Upper half of a hinge barrel on which a toy's cab clicks on and tips.

- Datum: hinge axis along x, its middle at x = 0; joint face with the lower half at z = 0; y rearward, mm.
- Two pins slide on the axis, 5 diameter, with flanges 6.4 across and 1.5 thick. Pushed out, a flange's outer face is at x ±11; it must be able to go 2.4 inward and no further.
- A spring, 4.4 across, lies between the pins.
- Cab brackets turn outside x ±17.
- The chassis below has two 2 mm dowels at (±3.5, 8.2) and takes 2.6 screws at (±10, 8.2), driven from above; heads 4.9 across.
- The shut cab's floor is at z 7.5.
- Pulling the cab off loads the pins upward with 30 N together, at worst about 55 N.
- Yearly need: 50,000.

Pins and spring have to be laid in and then trapped, which a barrel split along its axis does with no side cores. This half is moulded in ABS.

It is 33 mm long, which leaves 0.5 mm to each bracket. The half bore is 5.2 mm across for shanks and spring, and 6.6 mm where the flanges slide. The steps at x 11 and x 7.1 are the pins' two stops.

The upward pull acts on the axis, 8.2 mm ahead of the screws, and bends the 1.4 mm tongue that joins them. A rib, 1.2 mm thick, therefore stands on both sides of each screw and runs up onto the barrel. The ribs are 5.6 mm apart, enough for the head. Holes of 2.15 mm fit the dowels, which line up both halves before the screws go in.

CAD program (CadQuery, mm):

```python
"""Connector top."""

import cadquery as cq

RIB = 1.2
DRAFT = 1.0
PLAY = 0.2
CLEAR = 2.9
PLINTH_X = 16.5
PIVOT_Y = -82
PIN_D = 5
PIN_FLANGE_D = 6.4
PIN_FLANGE_T = 1.5
PIN_TRAVEL = 2.4
BARREL_R, BARREL_END, TONGUE_T = 4.6, 5.5, 1.4
PIN_X = PLINTH_X - BARREL_END
CONNECTOR_SCREWS = [(x, -73.8) for x in (-10, 10)]
CONNECTOR_DOWELS, CONNECTOR_DOWEL_D = [(x, -73.8) for x in (-3.5, 3.5)], 2  # on the chassis top, through both halves


def across(points, x0, x1):
    """A side outline (y, z) extruded along x."""
    return cq.Workplane("YZ", origin=(x0, 0, 0)).polyline(points).close().extrude(x1 - x0)


def peg(x0, x1, d):
    """A round feature of diameter d along the barrel's axis."""
    return cq.Workplane("YZ", origin=(x0, 0, 0)).circle(d / 2).extrude(x1 - x0)


def connector_half():
    """Half of the barrel that holds pins and spring, and its tongue for the screws; x is the pivot, z = 0 the joint face."""
    tongue_end = CONNECTOR_SCREWS[0][1] - PIVOT_Y + 3.7
    part = (
        cq.Workplane("XY")
        .rect(2 * PLINTH_X, 20)
        .extrude(BARREL_R, taper=DRAFT)
        .intersect(peg(-PLINTH_X, PLINTH_X, 2 * BARREL_R + 0.4))
    )
    tongue = (
        cq.Workplane("XY")
        .box(30, tongue_end, TONGUE_T, centered=(True, False, False))
        .edges("|Z")
        .fillet(1)
    )
    part = part.union(tongue)

    # ribs on both sides of each screw
    side = [(1, 0), (tongue_end - 1, 0), (tongue_end - 1, 2.5), (7, 4.2), (1, 4.2)]
    for x, _ in CONNECTOR_SCREWS:
        part = part.union(across(side, x - 2.8 - RIB, x - 2.8))
        part = part.union(across(side, x + 2.8, x + 2.8 + RIB))

    part = part.cut(peg(-PLINTH_X, PLINTH_X, PIN_D + PLAY))
    flange_end = PIN_X - PIN_FLANGE_T - PIN_TRAVEL
    part = part.cut(peg(flange_end, PIN_X, PIN_FLANGE_D + PLAY))
    part = part.cut(peg(-PIN_X, -flange_end, PIN_FLANGE_D + PLAY))

    for places, d in ((CONNECTOR_SCREWS, CLEAR), (CONNECTOR_DOWELS, CONNECTOR_DOWEL_D + 0.15)):
        holes = (
            cq.Workplane("XY")
            .pushPoints([(x, y - PIVOT_Y) for x, y in places])
            .circle(d / 2)
            .extrude(BARREL_R, both=True)
        )
        part = part.cut(holes)
    return part


result = connector_half()
```
